- Encloses the front and both sides of a soldering robot's moving head, over belts, screw and motors.
- Datum: the head's vertical shaft axis; y to the rear, z up from the underside of the lower plate.
- It is carried by two horizontal plates of one outline: z 0 to 14 and z 288 to 296.
- Outline: 132.6 mm wide, sides running back from y -29.1. The front edge bulges to y -41.6 in an arc of 180 mm radius.
- M3 threads in the sides of both plates at y 38 and 84, at z 7 and 292.
- A back plate's front face stands at y 108.
- The solder feeder's bracket is screwed to the back plate's left edge and lies flat against the cover's left side: its face is at x -67.5, from y 30 to 118 and z 140 to 232.
- The head hits its end stops at 900 mm/s and halts in about 5 mm, at 80 m/s² on average. Mechanics must get the cover off with a hex key, without disturbing the drives.
- Flux fumes, knocks from hands. 300 a year.

One sheet wraps front and sides, so there is no seam where hands and solder come. It is DC01, 1.2 mm thick, lasered, folded at the two front corners and rolled to 180 mm between them, then powder coated. At 300 a year that needs no press tool.

The inside follows the plates' outline, so the sheet lies on their edges and is held in shape at top and bottom. The curve also stiffens the wide front between them.

The cover is 297 mm high: flush with the upper plate, and 1 mm below the lower one to hide its edge. It ends 0.3 mm ahead of the back plate, so that its front seats on the plates before its rear edges touch. It has no play sideways: its open sides spring apart a little as it slides on from the front. The left one rubs on the feeder's bracket, where the coat stands about 0.1 mm proud; between the plates the sheet gives that much easily, but the paint there will wear, and bare DC01 rusts in flux fumes. So the bracket must change: its face is to be milled back 0.5 mm from y 30 to 108, which clears the coat and leaves its seat on the back plate's edge as it is.

Eight 3.4 mm holes take M3 screws from the sides. It weighs about 1.2 kg, so 80 m/s² asks about 100 N of them, 12 N each. The end stops push hardest at the end of their stroke, at about twice the average: 24 N each, which is still little for an M3 screw.

CAD program (build123d, mm):

```python
"""Head cover, from its lower edge: z 0 here is 1 mm below the lower plate's underside. HEAD_LOW, HEAD_TOP and FLOOR_Z count from the bench."""

import math
from build123d import *

CLEAR = {2.5: 2.9, 3: 3.4, 4: 4.5, 5: 5.5, 6: 6.6, 8: 9}
SHEET = 1.2
HEAD_W, HEAD_FRONT, HEAD_BACK, HEAD_LOW, HEAD_TOP, CROWN_R, CROWN_ANGLE = 135, -30, 108, 567, 864, 180, 19
LID_T = 8
COVER_SCREW_Y = (38, 84)
FLOOR_Z = 568
FLOOR_T = 14
CUT = Mode.SUBTRACT


def sin(degrees):
    return math.sin(math.radians(degrees))


def tan(degrees):
    return math.tan(math.radians(degrees))


def outline(corners):
    """A face through corners (x, y) or (x, y, radius)."""
    points, runs = [Vector(c[0], c[1]) for c in corners], []
    for k, p in enumerate(points):
        a, b = (points[k - 1] - p).normalized(), (points[(k + 1) % len(points)] - p).normalized()
        r, half = (*corners[k], 0)[2], a.get_angle(b) / 2
        runs.append((p + a * r / tan(half), p + (a + b).normalized() * (r / sin(half) - r), p + b * r / tan(half)) if r else (p,))
    edges = []
    for run, following in zip(runs, runs[1:] + runs[:1]):
        if len(run) > 1:
            edges.append(Edge.make_three_point_arc(*run))
        if (following[0] - run[-1]).length > 1e-6:
            edges.append(Edge.make_line(run[-1], following[0]))
    return Face(Wire(edges))


def folded(line, t=SHEET):
    """Section of bent sheet: t thick to the left of a line of corners (x, y) or (x, y, inner radius)."""
    points, near, far = [Vector(c[0], c[1]) for c in line], [], []
    ways = [(q - p).normalized() for p, q in zip(points, points[1:])]
    for k, p in enumerate(points):
        a, b = ways[max(k - 1, 0)], ways[min(k, len(ways) - 1)]
        q, turn, r = p + Vector(-a.Y - b.Y, a.X + b.X) * t / (1 + a.dot(b)), a.cross(b).Z, (*line[k], t)[2]
        radii = (0, 0) if abs(turn) < 1e-9 else (r + t, r) if turn > 0 else (r, r + t)
        near.append((p.X, p.Y, radii[0]))
        far.append((q.X, q.Y, radii[1]))
    return near + far[::-1]


def prism(axis, corners, start, end, mode=Mode.ADD, taper=0):
    """Extrudes an outline along x (corners in y, z), y (x, z), z (x, y) or the normal of a plane."""
    plane, way = {"x": (Plane.YZ, 1), "y": (Plane.XZ, -1), "z": (Plane.XY, 1)}[axis] if isinstance(axis, str) else (axis, 1)
    face = corners if isinstance(corners, Face) else outline(corners)
    face = face if face.normal_at().Z * way * (end - start) > 0 else -face
    extrude(plane.offset(way * start) * face, abs(end - start), taper=taper, mode=mode)


def disc(x, y, d):
    return Face(Wire.make_circle(d / 2, Plane((x, y, 0))))


def pierced(axis, points, d, start, end):
    """Laser-cut holes."""
    for x, y in points:
        prism(axis, disc(x, y, d), start, end, CUT)


def head_plan(inset=0.0):
    """The head from above, with its crowned front."""
    w, front = HEAD_W / 2 - inset, HEAD_FRONT + inset * tan(45 - CROWN_ANGLE / 2)
    return [(-w, HEAD_BACK), (-w, front, 2), (0, front - w * tan(CROWN_ANGLE), CROWN_R), (w, front, 2), (w, HEAD_BACK)]


COVER_SCREW_Z = (FLOOR_Z + FLOOR_T / 2, HEAD_TOP - LID_T / 2)

with BuildPart() as cover:
    line = [(x, min(y, HEAD_BACK - 0.3), *r) for x, y, *r in head_plan()]
    prism("z", folded(line), 0, HEAD_TOP - HEAD_LOW)
    pierced("x", [(y, z - HEAD_LOW) for y in COVER_SCREW_Y for z in COVER_SCREW_Z], CLEAR[3], -HEAD_W, HEAD_W)

result = cover.part
```
